In a robot's wrist joint, a 2.5 mm motor lead rises 23.3 mm from the axis, past a steel brake star that spins to 20 mm radius, and must be kept from it; 9,000 a year. From the floor of the brake's well, the star runs between 3.6 and 5.1 mm, and a fixed plate 2 mm thick starts at 8.1 mm, with a 5 mm hole round the lead, open to the plate's rim through a 2.7 mm slot. The lead comes up through a rounded slot in that floor, 13 mm long and 5.2 mm wide, centred 22 mm from the axis, whose outer side continues upward as a flat wall. The lead's plug is already on, the motor runs warm at 48 V, and no screws fit.

The space allows only a thin sleeve, so I mould it in a V-0 grade of glass-filled PA6 (PA6-GF30 V0), which stays stiff when warm, insulates and, unlike the plain grade, is flame retardant. The bore is 2.7 mm and the wall 1.1 mm, which leaves 0.85 mm to the star. A 2.2 mm slit faces outward: the lead is pressed in sideways, and the flat wall then shuts the slit. Nothing fastens the part. Its foot fills the slot for 2 mm with 0.1 mm of play, which stops it turning, and a 1 mm flange rests on the floor. The sleeve's top stands in the plate's hole, and two ribs end 0.3 mm under the plate to hold the guide down without being clamped. The foot's bore widens at its lower mouth, so the lead does not bend over a sharp edge. The sleeve and ribs have 0.5° of draft.

The part in FreeCAD (millimetres):

```python
"""Small lead guide. Walls the motor's lead off from the brake star. Its foot fills the plug's way in the motor case, its top stands in the support plate,
which holds it down by two ribs, and the case's wall shuts its lay-in slit.
The origin lies on the lead's axis, 23.3 mm from the joint's axis, level with the floor of the brake's well; x points outward and z up to the plate."""

import math
import FreeCAD as App
import Part
from FreeCAD import Vector

BRAKE_SHIM = 0.4
LINING = 0.5  # on both faces of a brake star, each with its film of glue
CODE_RING, CODE_GAP = 1, 0.5  # an encoder ring's thickness, and the air between it and its sensor


class SMALL:
    """The sizes of the small module."""
    hub_flange = (15.5, 1)
    clip = (10.5, 1, 2.4)
    clip_gap = 0.55
    thrust = (16.7, 0.6)
    star = (15.5, 20, 1.5)
    spring_fitted = 0.55  # 38 to 47 N from 0.5 to 0.8
    support = 2
    motor_d = 2.5
    plug_way = (22, 7.8, 5.2)


class GUIDE:
    """The sizes of the lead guide."""
    r = 23.3
    wall = 1.1
    play = 0.1
    slit = 2.2
    foot = 2
    flange = (1.2, 1)
    ribs = (1.2, 8)
    end_play = 0.3
    draft = 0.5


s = SMALL
# the stack of the brake, as heights above the floor of its well
s.wall_z = 0
s.clip_z = s.wall_z + s.clip_gap
s.thrust_z = s.clip_z + s.clip[1] + BRAKE_SHIM + s.spring_fitted
s.star_z = s.thrust_z + s.thrust[1] + LINING
s.code_z = s.star_z + s.star[2] + LINING + s.hub_flange[1]
s.support_z = s.code_z + CODE_RING + CODE_GAP


def drafted_box(x, y, z, draft):
    """A box between pairs of x, y and z, whose four sides lean inward by the draft; a negative draft leans them outward."""
    d = (z[1] - z[0]) * math.tan(math.radians(draft))
    wedge = Part.makeWedge(x[0], z[0], -y[1], -y[1] + d, x[0] + d,
                           x[1], z[1], -y[0], -y[0] - d, x[1] - d)
    return wedge.rotated(Vector(0, 0, 0), Vector(1, 0, 0), 90)


(way_r, long, wide), bore, high = s.plug_way, s.motor_d / 2 + GUIDE.play, s.support_z - s.wall_z
middle, (ledge, thick) = way_r - GUIDE.r, GUIDE.flange
back = middle + wide / 2 - GUIDE.play

# foot
end_r = wide / 2 - GUIDE.play
front = middle - end_r
y, z = long / 2, -GUIDE.foot
slot = Part.Wire([
    Part.LineSegment(Vector(back, -y, z), Vector(back, y, z)).toShape(),
    Part.Arc(Vector(back, y, z), Vector(middle, y + end_r, z), Vector(front, y, z)).toShape(),
    Part.LineSegment(Vector(front, y, z), Vector(front, -y, z)).toShape(),
    Part.Arc(Vector(front, -y, z), Vector(middle, -y - end_r, z), Vector(back, -y, z)).toShape()])
guide = Part.Face(slot).extrude(Vector(0, 0, GUIDE.foot + thick))

# rests on the floor of the brake's well
flange = Part.makeBox(wide / 2 + ledge, long, thick, Vector(middle - wide / 2 - ledge, -long / 2, 0))
corners = [e for e in flange.Edges
           if abs(e.CenterOfMass.z - thick / 2) < 1e-6 and e.CenterOfMass.x < middle - wide / 2]
flange = flange.makeFillet(0.8, corners)
guide = guide.fuse(flange).removeSplitter()

# channel for the lead, with its lay-in slit and a flared mouth
guide = guide.cut(Part.makeCylinder(bore, 2 * GUIDE.foot, Vector(0, 0, -GUIDE.foot)))
guide = guide.cut(Part.makeBox(wide, GUIDE.slit, 2 * GUIDE.foot, Vector(0, -GUIDE.slit / 2, -GUIDE.foot)))
guide = guide.cut(Part.makeCone(bore + 0.7, bore, GUIDE.foot, Vector(0, 0, -GUIDE.foot)))

# drafted tube
top = high + s.support + GUIDE.end_play
lean = (top - thick) * math.tan(math.radians(GUIDE.draft))
tube = Part.makeCone(bore + GUIDE.wall, bore + GUIDE.wall - lean, top - thick, Vector(0, 0, thick))
tube = tube.cut(Part.makeCone(bore, bore + lean, top - thick, Vector(0, 0, thick)))
tube = tube.cut(drafted_box((back, back + wide), (-long / 2, long / 2), (thick, top), -GUIDE.draft))
tube = tube.cut(drafted_box((0, wide), (-GUIDE.slit / 2, GUIDE.slit / 2), (thick, top), -GUIDE.draft))

# ribs under the support plate
rib_x = (-GUIDE.ribs[0] / 2, GUIDE.ribs[0] / 2)
inner, outer = bore + GUIDE.wall / 2, GUIDE.ribs[1] / 2
rib_z = (thick, high - GUIDE.end_play)
ribs = [drafted_box(rib_x, (inner, outer), rib_z, GUIDE.draft),
        drafted_box(rib_x, (-outer, -inner), rib_z, GUIDE.draft)]

guide = guide.multiFuse([tube] + ribs).removeSplitter()

result = guide
Part.show(result)
```
